An underwater pool cleaner needs lift at its top so that it rights itself. The float sits inside a hollow tower and goes in from below.

Datum: the cleaner's tube axis at the floor; y along the tube, z square to it, upward.

- Lift: about 2 N in fresh water, to 3 m depth, as high in the tower as possible.
- Tower inside: 59 mm wide at z = 73, narrowing 2.5° a side. The roof runs from (y 92, z 112) to (172, 162) and (205, 165), with rounded corners. The end wall is at y = 206 near the top. A 5 mm hole through it, at z = 156 in the middle, lets air out as the cleaner sinks, and must stay open.
- Each side wall, 2.5 mm thick, has a window from y = 146 to 156 and z = 85 to 127.
- A web of the body stands below, its top edge running from (162, 89) to (178, 114).
- Vent slots in the roof, between y = 80 and 124, must stay able to pass air.
- Yearly need: 30,000.

Two newtons of lift take about 200 cm³ of displaced water. A hollow box would lose its lift with one leak, so this is a solid block of closed-cell foam, expanded in a shut mould to its final shape.

The block follows the tower's roof and side walls with a 0.6 mm gap. It ends 2 to 3 mm short of the end wall, so that the air hole there stays open. A rib on each flank reaches about 1.5 mm into the window and catches there as the block is pressed up. The underside slopes along the top of the body's web, which then backs it from below.

Toward the vent slots the full section stops at y = 128. Only a thin tongue runs on to y = 92, and it stands about 5 mm off the roof so that air can reach the slots. The mould parts in the middle plane, and the underside, the tongue and the end taper 1° away from it. The face under the roof has no taper; it is only about 26 mm deep in each half of the mould, and the foam gives enough to come out.

CAD program (FreeCAD, mm):

```python
"""Float. Closed-cell foam that fills the head of the tower; its two ribs catch in the tower's windows."""

import math

import FreeCAD as App
import Part
from FreeCAD import Vector

DRAFT = 1
WALL = 2.5
WING_Z = 73
SKIRT_Z = 45
TOWER_W, TOWER_END, TOWER_DRAFT, TOWER_ROUND, TOWER_BEND = 64, 221, 2.5, 8, 50
TOWER_FACE = [(22, 71), (172, 165), (208, 168)]
WINDOW_Y, WINDOW_W, WINDOW_Z = 151, 10, (85, 127)
FLOAT_KEEL, FLOAT_HEEL, FLOAT_GAP, FLOAT_STEP, FLOAT_TIP = [(158, 83), (204, 155)], 142, 0.6, (128, 5), (92, 6)


def tan(degrees):
    return math.tan(math.radians(degrees))


def both_sides(half):
    """A whole outline from its right half."""
    return half + [(-x, y) for x, y in reversed(half) if x]


def outline(points, x=0, by=0, rounds=()):
    """A closed wire square to the X axis, through counterclockwise (y, z) points.

    by makes it smaller all round; rounds gives a radius for each corner, 0 for a sharp one.
    """
    corners = [Vector(x, y, z) for y, z in points]
    rounds = rounds or [0] * len(corners)
    pieces = []
    for i, corner in enumerate(corners):
        after = corners[(i + 1) % len(corners)]
        # Inward normals of the two sides that meet here
        n1 = Vector(1, 0, 0).cross(corner - corners[i - 1]).normalize()
        n2 = Vector(1, 0, 0).cross(after - corner).normalize()
        miter = (n1 + n2) * (1 / (1 + n1.dot(n2)))
        if rounds[i]:
            radius = rounds[i] - by
            centre = corner + miter * rounds[i]
            middle = (n1 + n2).normalize()
            pieces.append([centre - n1 * radius, centre - middle * radius, centre - n2 * radius])
        else:
            pieces.append([corner + miter * by])
    edges = []
    for i, piece in enumerate(pieces):
        if len(piece) == 3:
            edges.append(Part.Arc(*piece).toShape())
        edges.append(Part.LineSegment(piece[-1], pieces[(i + 1) % len(pieces)][0]).toShape())
    return Part.Wire(edges)


def tower_face(at):
    """The height of the tower's slanted face over the tube's axis."""
    (y0, z0), (y1, z1) = TOWER_FACE[:2]
    return z0 + (at - y0) * (z1 - z0) / (y1 - y0)


def tower(by):
    """The tower's outside, or a body smaller by so much; it runs on well below the float."""
    foot = SKIRT_Z - 10
    (y0, z0), knee, (y2, z2) = TOWER_FACE
    rise, lean = (knee[1] - z0) / (knee[0] - y0), (TOWER_END - y2) / (z2 - WING_Z)
    side = [(y0 - (z0 - foot) / rise, foot), (TOWER_END + (WING_Z - foot) * lean, foot), (y2, z2), knee]
    profile = outline(side, -TOWER_W, by, (0, 0, TOWER_ROUND + 1, TOWER_BEND))
    half = TOWER_W / 2 - by
    front = both_sides([(half + WING_Z * tan(TOWER_DRAFT), 0), (half - 2 * WING_Z * tan(TOWER_DRAFT), 3 * WING_Z)])
    front_wire = Part.makePolygon([Vector(x, 0, z) for x, z in front + front[:1]])
    part = Part.Face(profile).extrude(Vector(2 * TOWER_W, 0, 0))
    part = part.common(Part.Face(front_wire).extrude(Vector(0, 2 * TOWER_END, 0))).Solids[0]
    flanks = [f for f in part.Faces if abs(f.normalAt(0, 0).x) > 0.9]
    edges = [e for f in flanks for e in f.Edges if e.CenterOfMass.z > foot + by + 1]
    return part.makeFillet(TOWER_ROUND - by, edges)


def float_window(side, reach=12):
    y0, y1 = WINDOW_Y - WINDOW_W / 2, WINDOW_Y + WINDOW_W / 2
    z0, z1 = WINDOW_Z
    points = [(y0, z0), (y1, z0), (y1, z1), (y0, z1)]
    start = side * (TOWER_W / 2 - 10)
    inner = outline(points, start, 0, [1.5] * 4)
    outer = outline(points, start + side * reach, -reach * tan(DRAFT), [1.5] * 4)
    return Part.makeLoft([inner, outer], True, True)


outside = tower(1)
ribs = [float_window(side).common(outside) for side in (1, -1)]
block = tower(WALL + FLOAT_GAP).fuse(ribs).removeSplitter()

# Its lower end stands back from the tower's slots, so that air gets out.
(start, low), (end, high) = FLOAT_KEEL
step_at, step = FLOAT_STEP
room = WALL + FLOAT_GAP + step + 1
tip_at, tip = FLOAT_TIP
side_view = [(FLOAT_HEEL, low), (start, low), (end, high), (end, 3 * WING_Z), (step_at, 3 * WING_Z), (step_at, tower_face(step_at) - room),
             (tip_at, tower_face(tip_at) - room), (tip_at, tower_face(tip_at) - room - tip), (step_at, tower_face(step_at) - room - 2 * tip)]
reach = TOWER_W / 2
sections = [outline(side_view, x, abs(x) * tan(DRAFT)) for x in (-reach, 0, reach)]
block = block.common(Part.makeLoft(sections, True, True))

result = block
Part.show(result)
```
